This housing closes a servo motor's rear and carries brake, bearing, resolver and connectors. Depths run rearward from its joint face; y is up, angles from +x.

Stator housing: 98 square, 88 bore, M3 threads at (±45, 25), (±22.5, −45). Brake: 82.8 diameter, back at 5.2, M4 threads on a 73 circle at 15, 165, 255°; 12.3 N m. Bearing 6003: front at 5.3, sliding, wave spring 1.7 high behind; 135 N. Resolver: rim 52 × 6, front at 18.8, body reaching 34.8; clamp screws M3 at radius 29.3, at 30, 150, 270°, each clamp also resting level with the rim beyond radius 31.6. Connectors: 28 square, seats at y = 49, x = ±18, depth 17.8, M3 on 22.6 squares. Leads pass at y = 27.7 and 36.7, within x = ±8.6. Flat cover at 35.4: M3 at (±29, 36), (±38.5, −23), (0, −42), with a sponge gasket. Earth lug: M4. Dusty, 120 °C, 6,000 yearly.

So many seats at different depths suit a die casting, in A380, with 0.4 mm of stock on its turned faces. The die parts at the back of the rim, and the outside tapers from there.

A 3 mm wall separates brake from resolver. The brake's 83 seat and the bearing's 35 mm seat are turned from the front, concentric with the 88 spigot. The bearing seat is deep enough for the spring, and has an O-ring groove so that the outer ring does not creep in hot aluminium.

Three posts rise from the wall to carry the resolver. Their tops are cut 0.4 lower between rim and heel, so each clamp bears at its ends only. A window 21 wide, from y = 25.5 to 39, passes the leads.

The connector pad is milled flat at 49, with an 18 mm lead hole under each connector. A rebate 1 deep round the cavity takes the gasket, so the cover lies on metal. The earth lug gets its own boss, milled after casting.

The part in build123d (millimetres):

```python
"""Rear housing. The joint face is z = 0 and the rear lies toward -Z, so a depth of 5.2 lies at z = -5.2; seen from the front, +X is to the right."""

import functools
import math
from build123d import *

STOCK = 0.4  # left on the castings where they are machined
LEAD_IN = 0.5
SLIP_FIT = 0.04  # off the diameter of a spigot
PITCH = {3: 0.5, 4: 0.7, 6: 1, 10: 0.75}
CLEARANCE = {3: 3.4, 4: 4.5}
DRILL_POINT = 140
SEAL_GROOVE_W = 1.4
SEAL_GROOVE_DEPTH = 0.78
SEAL_GROOVE_AT = 1.1
REAR_BEARING = (17, 35, 10, 22.8)
WAVE_H = 1.7
CREEP_CORD, CREEP_SQUEEZE, CREEP_GROOVE_W, CREEP_AT = 1.5, 0.3, 2, 5  # an O-ring in the bearing's seat grips the outer ring when the aluminium is hot
HOUSING_W = 98
TUBE_D = 94
SIDE_W, TOP_W, RIB_EDGE_R, RIB_ROOT_R = 62, 53, 1, 4
GROOVE_FROM, GROOVE_AT, GROOVE_TO, GROOVE_DEPTH = 11.2, 18.2, 22.2, 5.6
STATOR_D = 88
REAR_SCREWS = [(45, 25), (-45, 25), (-22.5, -45), (22.5, -45)]
REAR_L, RIM_T, PAD_W, PAD_TOP = 35.4, 3.3, 67, 49
REAR_ROOT = [(33.4, 50, 1), (33.4, 31, 4), (43, 20.5, 5), (48.7, 18.5, 4), (48.7, -30.8, 1.2), (35, -30.8, 2), (27.2, -38.8, 40), (17.5, -43.2, 1.5), (16, -48.7, 1.5)]
REAR_END = [(32.8, 49.3, 2), (32.8, 30, 4), (41.5, 20, 5), (46.8, 18, 5), (46.8, -29.3, 6), (33.4, -29.3, 2), (24.8, -36.7, 40), (15.3, -41.8, 1.5), (13.5, -47.8, 3)]
RUN_OUT_AT = 15  # where the grooves run out in the rim
CREASE_FROM, CREASE_AT, CREASE_TO, CREASE_DEPTH, CREASE_L = 5, 12.2, 14.6, 0.8, 29
CAVITY = [(4.3, 44, 1.4), (4.3, 40.6, 1.4), (9.1, 40.6, 1.4), (9.1, 44, 1.4), (26.6, 44, 1.4), (26.6, 41, 3), (25.7, 38, 3), (25.7, 31.3, 3), (39.6, 17, 3), (43.6, 15, 2.5),
          (43.6, -18.6, 2.5), (34.6, -18.6, 3), (34.6, -23.8, 2.5), (22.8, -33.8, 30), (12.4, -39.2, 2), (10.8, -44.6, 1.8), (3.3, -44.6, 1.4), (3.3, -38.6, 3.2)]
CORE_DRAFT, REAR_EDGE_R = 1.4, 1.8
LOBE_CORE_AT, LOBE_CORE_D, LOBE_CORE_DEPTH = (42.8, -25.2), 6.6, 28.1
WEB_AT, WEB_T, REAR_SPIGOT_L = 5.2, 3, 4
PAD_CORE, PAD_CORE_AT = [(24.4, 35.5, 1), (12, 42.7, 1), (25.3, 42.7, 1.2)], 4  # beside the brake's seat
REAR_BEARING_AT, REAR_HUB_D, REAR_SHOULDER_D, REAR_SHOULDER_T = 5.3, 43, 29, 1.8
WINDOW_W, WINDOW_FROM, WINDOW_TO = 21, 25.5, 39  # for the leads
POST_ANGLES, POST_W, POST_REACH, POST_RIB_W = (30, 150, 270), 7, 33, 3.5  # carry the resolver
EARTH_AT, EARTH_BOSS_D, EARTH_TOP, EARTH_TAP_DEPTH = (-35.5, -8), 8, 18, 8  # milled bare
WIRE_HOLE, WIRE_HOLE_DEPTH, PAD_TAP_DEPTH, REAR_TAP_DEPTH = 18, 21, 6, 7.8
COVER_SCREWS = [(29, 36), (-29, 36), (-38.5, -23), (38.5, -23), (0, -42)]  # the last bonds the cover
REBATE_W = 1.2
REBATE_DEPTH = 1
BRAKE_D = 83
BRAKE_SCREW_CIRCLE = 73
BRAKE_SCREW_ANGLES = (15, 165, 255)
RESOLVER_D = 52
RESOLVER_RIM = 6
CLAMP_AT = 29.3
HEEL_AT, POST_RELIEF = 31.6, 0.4  # each clamp bridges from its post's heel to the rim, and presses it with 330 N when its screw has 0.5 N m
CONNECTOR_AT = 17.8
CONNECTOR_PITCH = 36
BASE_SCREWS = 22.6
REAR_SEAT_END = REAR_BEARING_AT + REAR_BEARING[2] + WAVE_H
RESOLVER_AT = REAR_SEAT_END + REAR_SHOULDER_T
POST_TOP = RESOLVER_AT + RESOLVER_RIM


def polar(radius, angle):
    return radius * math.cos(math.radians(angle)), radius * math.sin(math.radians(angle))


def four(x, y):
    return [(x, y), (-x, y), (-x, -y), (x, -y)]


BRAKE_SCREWS = [polar(BRAKE_SCREW_CIRCLE / 2, a) for a in BRAKE_SCREW_ANGLES]
CLAMPS = [polar(CLAMP_AT, a) for a in POST_ANGLES]
CONNECTORS = [(side * CONNECTOR_PITCH / 2, -CONNECTOR_AT) for side in (-1, 1)]  # x and z on the pad: power, feedback
PAD_SCREWS = [(x + u, z + v) for x, z in CONNECTORS for u, v in four(BASE_SCREWS / 2, BASE_SCREWS / 2)]
BOTTOM = (Align.CENTER, Align.CENTER, Align.MIN)
TOP = (Align.CENTER, Align.CENTER, Align.MAX)


def lean(height, angle):
    return height * math.tan(math.radians(angle))


def mirrored(half):
    return [*half, *((-x, *rest) for x, *rest in reversed(half))]


def inset(corners, distance):
    """The corners (x, y, radius) of a clockwise outline, moved inward."""
    moved = []
    for before, (x, y, radius), after in zip([corners[-1], *corners], corners, [*corners[1:], corners[0]]):
        a, b = Vector(x - before[0], y - before[1]).normalized(), Vector(after[0] - x, after[1] - y).normalized()
        shift = (a + b).rotate(Axis.Z, -90) * distance / (1 + a.dot(b))
        moved.append((x + shift.X, y + shift.Y, radius + distance * math.copysign(1, a.cross(b).Z)))
    return moved


def outline(corners, plane=Plane.XY):
    """A flat shape through corners (x, y) or (x, y, radius)."""
    with BuildSketch(plane) as sketch:
        Polygon(*[tuple(c[:2]) for c in corners], align=None)
        for x, y, radius in (c for c in corners if len(c) > 2 and c[2]):
            fillet(sketch.vertices().sort_by_distance((x, y, 0))[0], radius)
    return sketch.sketch


def section(corners):
    """Half the section of a round piece, through corners (radius, z)."""
    return outline(corners, Plane.XZ)


def drilled_depth(size, depth):
    return depth + 2 * PITCH[size]


def tapped_hole(size, depth):
    """A blind thread that goes down from z = 0, with the tap drill's hole beyond it."""
    core, end = (size - PITCH[size]) / 2, drilled_depth(size, depth)
    with BuildPart() as hole:
        revolve(section([(0, 0), (size / 2, 0), (size / 2, -depth), (core, -depth), (core, -end), (0, -end - lean(core, 90 - DRILL_POINT / 2))]), Axis.Z)
    return hole.part


def from_behind(z, points):
    return [Location((x, y, z), (180, 0, 0)) for x, y in points]


def spigot_profile(diameter, length, root, way):
    """A spigot with an O-ring groove, from its root outward: (radius, z)."""
    r, floor = (diameter - SLIP_FIT) / 2, diameter / 2 - SEAL_GROOVE_DEPTH
    steps = [(r, 0), (r, SEAL_GROOVE_AT), (floor, SEAL_GROOVE_AT), (floor, SEAL_GROOVE_AT + SEAL_GROOVE_W), (r, SEAL_GROOVE_AT + SEAL_GROOVE_W), (r, length - LEAD_IN), (r - LEAD_IN, length)]
    return [(radius, root + way * z) for radius, z in steps]


def creep_groove(bearing, face):
    """The O-ring's groove in a bearing's seat, behind the bearing's front face: its floor's radius and its two walls."""
    return bearing[1] / 2 + CREEP_CORD - CREEP_SQUEEZE, (face - CREEP_AT + CREEP_GROOVE_W / 2, face - CREEP_AT - CREEP_GROOVE_W / 2)


def groove_section(floor, walls):
    return section([(0, walls[0]), (floor, walls[0]), (floor, walls[1]), (0, walls[1])])


def housing_outline(grooves=True, pad=0):
    """A tube with a flat on each side; the corners are hollow, for the mounting bolts. pad: the height of the connector pad over the axis."""
    side = HOUSING_W / 2
    with BuildSketch() as shape:
        Circle(TUBE_D / 2)
        Rectangle(HOUSING_W, SIDE_W)
        Rectangle(TOP_W, HOUSING_W)
        if pad:
            Rectangle(PAD_W, pad, align=(Align.CENTER, Align.MIN))
        fillet([v for v in shape.vertices() if abs(math.hypot(v.X, v.Y) - TUBE_D / 2) < 0.01 and v.Y < (0 if pad else side) and abs(v.Y) > GROOVE_TO], RIB_ROOT_R)
        fillet([v for v in shape.vertices() if max(abs(v.X), abs(v.Y)) > side - 0.01], RIB_EDGE_R)
        if grooves:
            for u, v in four(1, 1):
                Polygon((u * side, v * GROOVE_FROM), (u * (side - GROOVE_DEPTH), v * GROOVE_AT), (u * side, v * GROOVE_TO), align=None, mode=Mode.SUBTRACT)
            fillet([v for v in shape.vertices() if abs(v.Y) < GROOVE_TO + 0.01], 0.6)
    return shape.sketch


def rear_front_core():
    """What the front half of the die forms inside the spigot: the seats of brake and bearing."""
    brake, seat, shoulder = BRAKE_D / 2, REAR_BEARING[1] / 2, REAR_SHOULDER_D / 2
    with BuildPart() as core:
        revolve(section([(0, REAR_SPIGOT_L), (brake - 0.25, REAR_SPIGOT_L), (brake - 0.7, STOCK - WEB_AT, 0.8), (seat - 0.25, STOCK - WEB_AT), (seat - 0.9, STOCK - REAR_SEAT_END, 0.8),
                         (shoulder - 0.3, STOCK - REAR_SEAT_END), (shoulder - 0.5, -RESOLVER_AT - STOCK), (0, -RESOLVER_AT - STOCK)]), Axis.Z)
    return core.part


def window_outline(z, more=0):
    """The window in the web, which widens toward the rear."""
    d = more + lean(-WEB_AT - z, 3)
    return outline(mirrored([(WINDOW_W / 2 + d, WINDOW_FROM - d, 3 + d), (WINDOW_W / 2 + d, WINDOW_TO + d, 3 + d)]), Plane.XY.offset(z))


def rear_window_core():
    with BuildPart() as core:
        loft([window_outline(z) for z in (STOCK - WEB_AT, -WEB_AT - WEB_T - 1.2)])
    return core.part


def rear_cavity_core():
    """Room for resolver and leads, with the bearing hub, the resolver's posts and the earth boss standing in it."""
    end, floor = -REAR_L - STOCK, -WEB_AT - WEB_T
    with BuildPart() as core:
        loft([outline(mirrored(CAVITY), Plane.XY.offset(end)), outline(inset(mirrored(CAVITY), lean(floor - end, CORE_DRAFT)), Plane.XY.offset(floor))], ruled=True)
        with BuildSketch(Plane.XY.offset(-RESOLVER_AT - STOCK)) as hub:
            Circle(REAR_HUB_D / 2)
            with Locations([Rot(0, 0, a) for a in POST_ANGLES]):
                Rectangle(CLAMP_AT, POST_RIB_W, align=(Align.MIN, Align.CENTER))
            fillet([v for v in hub.vertices() if math.hypot(v.X, v.Y) < CLAMP_AT - 1 and abs(v.Y) > 0.01], 1.2)
        extrude(amount=RESOLVER_AT + STOCK + floor + 0.5, taper=-2, mode=Mode.SUBTRACT)
        with BuildSketch(Plane.XY.offset(-POST_TOP - STOCK)):
            with Locations([Rot(0, 0, a) * Pos(RESOLVER_D / 2 - STOCK, 0) for a in POST_ANGLES]):
                RectangleRounded(POST_REACH - RESOLVER_D / 2 + STOCK, POST_W, 1.5, align=(Align.MIN, Align.CENTER))
        extrude(amount=POST_TOP + STOCK + floor + 0.5, taper=-1.5, mode=Mode.SUBTRACT)
        with Locations((*EARTH_AT, floor)):
            Cone(EARTH_BOSS_D / 2, EARTH_BOSS_D / 2 + 0.4, EARTH_TOP + STOCK + floor, align=TOP, mode=Mode.SUBTRACT)
        fillet(core.edges().group_by(Axis.Z)[-1], 0.5)
    return core.part


def rebate_outline(z, less=0):
    """The gasket's rebate: round the cavity, inside the cover's screws and straight across the bosses under the pad."""
    return outline(inset(mirrored(CAVITY[4:]), less - REBATE_W), Plane.XY.offset(z))


@functools.cache
def rear_casting():
    """The die casting, with its stock; the die parts at the back of the rim."""
    end, side = -REAR_L - STOCK, HOUSING_W / 2
    with BuildPart() as casting:
        loft([outline(mirrored(REAR_ROOT), Plane.XY.offset(-RIM_T)), outline(mirrored(REAR_END), Plane.XY.offset(end))], ruled=True)
        fillet(casting.edges().group_by(Axis.Z)[0], REAR_EDGE_R)
        # A crease in each side lobe fades toward the rear
        root, tip = REAR_ROOT[3][0], REAR_ROOT[3][0] + (REAR_END[3][0] - REAR_ROOT[3][0]) * CREASE_L / (-RIM_T - end)
        for way in (1, -1):
            mouth = outline([(way * (root + 0.1), -CREASE_FROM + 0.9), (way * (root - CREASE_DEPTH), -CREASE_AT), (way * (root + 0.1), -CREASE_TO - 0.3)], Plane.XY.offset(-RIM_T))
            loft([mouth.face(), Vertex(way * (tip + 0.01), -CREASE_TO, -RIM_T - CREASE_L)], mode=Mode.SUBTRACT)
        extrude(Pos(0, 0, -RIM_T) * housing_outline(grooves=False, pad=REAR_ROOT[0][1]), amount=RIM_T + STOCK, dir=(0, 0, 1), taper=1)
        # The housing's grooves run out in the rim
        for u, v in four(1, 1):
            mouth = outline([(u * side, v * GROOVE_FROM), (u * (side - GROOVE_DEPTH), v * GROOVE_AT), (u * side, v * GROOVE_TO)], Plane.XY.offset(STOCK))
            loft([mouth.face(), Vertex(u * (side + 0.01), v * RUN_OUT_AT, 0.1 - RIM_T)], mode=Mode.SUBTRACT)
        with Locations((0, 0, -1)):
            Cone(STATOR_D / 2 + STOCK + 0.15, STATOR_D / 2 + STOCK - 0.1, REAR_SPIGOT_L + 1, align=BOTTOM)
        add(rear_cavity_core(), mode=Mode.SUBTRACT)
        loft([rebate_outline(REBATE_DEPTH - REAR_L), rebate_outline(end, -lean(REBATE_DEPTH + STOCK, CORE_DRAFT))], ruled=True, mode=Mode.SUBTRACT)
        # Two pins hollow the lower corners from the joint face
        with Locations([(x, y, STOCK) for x, y in mirrored([LOBE_CORE_AT])]):
            Cone(LOBE_CORE_D / 2 - lean(LOBE_CORE_DEPTH, 2), LOBE_CORE_D / 2, LOBE_CORE_DEPTH, align=TOP, mode=Mode.SUBTRACT)
        # Two pockets in the web thin the upper corners
        with BuildPart(mode=Mode.SUBTRACT) as pockets:
            mouth = WEB_AT + WEB_T + 0.5
            loft([outline(inset(PAD_CORE, lean(mouth - z, 2)), Plane.XY.offset(-z)) for z in (mouth, PAD_CORE_AT)], ruled=True)
            fillet(pockets.edges().group_by(Axis.Z)[-1], 0.5)
            mirror(about=Plane.YZ)
        add([rear_front_core(), rear_window_core()], mode=Mode.SUBTRACT)
    return casting.part


def post_profile():
    """A post's top, from the resolver's seat outward to the heel: (radius, z)."""
    seat, low = RESOLVER_D / 2, POST_RELIEF - POST_TOP
    return [(seat, low + LEAD_IN), (seat + LEAD_IN, low), (HEEL_AT - POST_RELIEF, low), (HEEL_AT, -POST_TOP)]


brake, seat, shoulder, far = BRAKE_D / 2, REAR_BEARING[1] / 2, REAR_SHOULDER_D / 2, HOUSING_W
with BuildPart() as housing:
    add(rear_casting())
    # Joint face and spigot
    revolve(section([(far, 0), *spigot_profile(STATOR_D, REAR_SPIGOT_L, 0, 1), (far, REAR_SPIGOT_L)]), Axis.Z, mode=Mode.SUBTRACT)
    # Seats for the brake and the 6003, H7
    revolve(section([(0, REAR_SPIGOT_L), (brake + LEAD_IN, REAR_SPIGOT_L), (brake, REAR_SPIGOT_L - LEAD_IN), (brake, -WEB_AT, 0.4), (seat + LEAD_IN, -WEB_AT), (seat, -WEB_AT - LEAD_IN),
                     (seat, -REAR_SEAT_END, 0.2), (shoulder, -REAR_SEAT_END), (shoulder, -REAR_L), (0, -REAR_L)]), Axis.Z, mode=Mode.SUBTRACT)
    revolve(groove_section(*creep_groove(REAR_BEARING, -REAR_BEARING_AT)), Axis.Z, mode=Mode.SUBTRACT)
    # Seat for the resolver, the tops of its posts and the rear face
    revolve(section([(0, -RESOLVER_AT), (RESOLVER_D / 2, -RESOLVER_AT, 0.4), *post_profile(), (POST_REACH + 1, -POST_TOP), (POST_REACH + 1, -REAR_L), (far, -REAR_L), (far, -REAR_L - 1), (0, -REAR_L - 1)]), Axis.Z, mode=Mode.SUBTRACT)
    # Connector pad
    split(bisect_by=Plane.XZ.offset(-PAD_TOP), keep=Keep.TOP)
    with Locations([Location((x, PAD_TOP, z), (-90, 0, 0)) for x, z in CONNECTORS]):
        Cylinder(WIRE_HOLE / 2, WIRE_HOLE_DEPTH, align=TOP, mode=Mode.SUBTRACT)
    with Locations([Location((x, PAD_TOP, z), (-90, 0, 0)) for x, z in PAD_SCREWS]):
        add(tapped_hole(3, PAD_TAP_DEPTH), mode=Mode.SUBTRACT)
    with Locations(REAR_SCREWS):
        Hole(CLEARANCE[3] / 2, RIM_T + 0.5)
    with Locations(BRAKE_SCREWS):
        Hole(CLEARANCE[4] / 2, WEB_AT + WEB_T + 0.5)
    with Locations(from_behind(-REAR_L, COVER_SCREWS) + from_behind(POST_RELIEF - POST_TOP, CLAMPS)):
        add(tapped_hole(3, REAR_TAP_DEPTH), mode=Mode.SUBTRACT)
    with Locations(from_behind(-EARTH_TOP, [EARTH_AT])):
        Cylinder(EARTH_BOSS_D / 2 + 1, 2 * STOCK, align=BOTTOM, mode=Mode.SUBTRACT)
        add(tapped_hole(4, EARTH_TAP_DEPTH), mode=Mode.SUBTRACT)

result = housing.part
```
